Before a microplate reader travels by van, the user turns a thumbscrew in its plate carriage, and the screw's tip enters a fixed catch on the stage below. That catch is the part wanted.

- Heights are from the stage's top face. The carriage's underside passes at 34 mm and must never touch the catch.
- The M4 thumbscrew points straight down. Released, its tip is level with the carriage's underside; locked, it stands at 26 mm.
- It must hold the carriage in both horizontal directions. The moving parts weigh about 1.7 kg; at an assumed 5 g this is 83 N.
- An M5 screw comes up through the stage on the same axis and reaches 8 mm above the face.
- It stands in a dark measuring room.
- One per instrument, 400 a year.

One screw tip has to stop two axes, so the catch needs a round hole that holds it on all sides. A post turned from 6061-T6 puts that hole in line with the fixing thread. Black anodising keeps it from reflecting light in the dark room.

The post is 32 mm high, 2 mm below the passing carriage. The locked tip therefore enters 6 mm, and the 8 mm deep hole leaves 2 mm under it, so the screw never jacks the carriage up. At 4.5 mm the hole gives an M4 tip 0.25 mm all round, enough to find it by hand.

The diameter is 10 mm. With 83 N at the very top, the foot sees 83 x 32 = 2,660 N mm. Round the M5 thread that is 2,660/92 = 29 MPa, far below the alloy's yield. The M5 thread is 12 mm deep for a screw that enters 8 mm, and 9.6 mm of solid metal remains between the two holes.

The part in CadQuery (millimetres):

```python
"""Lock post. Takes the tip of the transport lock's screw."""

import cadquery as cq

CLEAR = {3: 3.4, 4: 4.5, 5: 5.5}
PITCH = {3: 0.5, 4: 0.7, 5: 0.8, 8: 1, 20: 1}
STAGE = 98
SLAB = 8
RAIL_H = 13
BEAM = STAGE + RAIL_H + SLAB
CARRIAGE = BEAM + RAIL_H
LOCK_TRAVEL = 8
POST_D = 10
POST_THREAD = (5, 12)


def tap(body, face, m, depth):
    """A blind thread, with its core drilled three pitches deeper."""
    return (
        body.faces(face).workplane().hole(m, depth)
        .faces(face).workplane().hole(m - PITCH[m], depth + 3 * PITCH[m])
    )


length = CARRIAGE - 2 - STAGE
post = (
    cq.Workplane("XY")
    .circle(POST_D / 2)
    .extrude(length)
    .edges("%CIRCLE")
    .chamfer(0.5)
)
post = tap(post, "<Z", *POST_THREAD)
post = post.faces(">Z").workplane().hole(CLEAR[4], LOCK_TRAVEL)

result = post
```
